Each of a glue dispenser's three axes has a carriage driven by a toothed belt, and this part ties the two together, 900 a year. It hangs from the carriage's flat face by two M3 screws, 12 mm apart along the belt and 4.3 mm behind the belt's smooth back. The 15 mm wide belt runs from 7.5 to 22.5 mm below that face. A toothed jaw presses it against this part with two M3 screws, 28 mm apart and 3.2 mm below the face. The belt pulls with up to 210 N either way. The nearest walls are 8.65 mm behind the belt's back and 23.5 mm below the carriage's face. It works indoors under covers.

The job is a flat anvil for the belt that does not tip under 210 N. A plain 6061 block, milled to 37 x 8.6 x 22.5 mm, does it and serves all three axes.

Its height covers the belt's full width. Its length backs twelve teeth at 3 mm pitch. It also steadies the block: the belt pulls 15 mm below the carriage, a moment of 210 x 15 = 3,150 N mm, and tipping over an end 18.5 mm from the middle loads the far M3 screw with only about 102 N.

The mounting threads are 9.5 mm deep from the top, with 2.8 mm of wall on each side. The jaw's threads go right through, 8.6 mm long, above the belt's edge and outside the mounting screws, so no holes meet.

CAD program (build123d, mm):

```python
"""Belt clamp: x runs along the belt, y backwards from its smooth back, and the carriage's face is at z = 33.5."""

from build123d import *

M3 = 1.5
CHANNEL_W = 33.5
CLAMP_L, CLAMP_T, CLAMP_LOW, CLAMP_MOUNT, CLAMP_DEEP, CLAMP_SCREWS, CLAMP_SCREW_W = 37, 8.6, 11, 12, 9.5, 28, 30.3
DOWN = (Align.CENTER, Align.CENTER, Align.MAX)


def facing(x, y, z, normal):
    """A place whose z points out of a face: where a hole starts, or a screw's head bears."""
    way = {"+X": (1, 0, 0), "-X": (-1, 0, 0), "+Y": (0, 1, 0), "-Y": (0, -1, 0), "+Z": (0, 0, 1), "-Z": (0, 0, -1)}[normal]
    return Plane((x, y, z), x_dir=(0, 1, 0) if "X" in normal else (1, 0, 0), z_dir=way).location


def both(size, middle=0):
    return (middle - size / 2, middle + size / 2)


with BuildPart() as clamp:
    with Locations((0, CLAMP_T / 2, CHANNEL_W)):
        Box(CLAMP_L, CLAMP_T, CHANNEL_W - CLAMP_LOW, align=DOWN)
        with GridLocations(CLAMP_MOUNT, 0, 2, 1):
            Hole(M3, CLAMP_DEEP)
    with Locations(*[facing(u, 0, CLAMP_SCREW_W, "-Y") for u in both(CLAMP_SCREWS)]):
        Hole(M3, CLAMP_T)

result = clamp.part
```
